A walk-behind glazing robot has a steel tub for its electrics, closed by 4 mm deck covers that come off for service. Each cover rests on the top edge of the tub's 6 mm side wall and has 6.6 mm holes for M6 x 10 button screws, centred 13 mm inside the wall's inner face. The part gives one such screw its thread, level with the wall's top edge. It only holds the cover down, since the wall carries anyone who steps on it. The robot works outdoors, and 400 pieces are needed a year.

The screw leaves 10 - 4 = 6 mm below the cover, so a 6 mm plate uses all of its thread and nothing sticks out into the wiring. Tapped M6, that is six full turns, ample for holding a cover down.

The plate is laser cut from S235, which welds readily to the wall, and is painted with the tub. Its wall edge is straight and 40 mm long, with square corners, so that the weld runs the full length. The hole sits 13 mm from that edge. The plate ends 14 mm beyond the hole, which leaves 11 mm of metal outside the thread. The two free corners are rounded to 8 mm, because hands and cables pass them when the cover is off. That rounds only the outline, and the laser leaves sharp edges on the upper and lower faces. Along the three free sides they are therefore broken by 0.3 mm, before the plate is welded in and painted.

The part in FreeCAD (millimetres):

```python
"""Deck tab."""

import FreeCAD as App
import Part
from FreeCAD import Vector

tab = Part.makeBox(40, 27, 6, Vector(-20, -14, 0))
corners = [e for e in tab.Edges
           if abs(e.CenterOfMass.z - 3) < 0.01 and e.CenterOfMass.y < -13]
tab = tab.makeFillet(8, corners)

# Both faces' edges are broken before welding, except along the wall
free_edges = [e for e in tab.Edges
              if abs(e.CenterOfMass.z - 3) > 2.9 and e.CenterOfMass.y < 12]
tab = tab.makeChamfer(0.3, free_edges)

tab = tab.cut(Part.makeCylinder(6 / 2, 8, Vector(0, 0, -1)))

result = tab
Part.show(result)
```
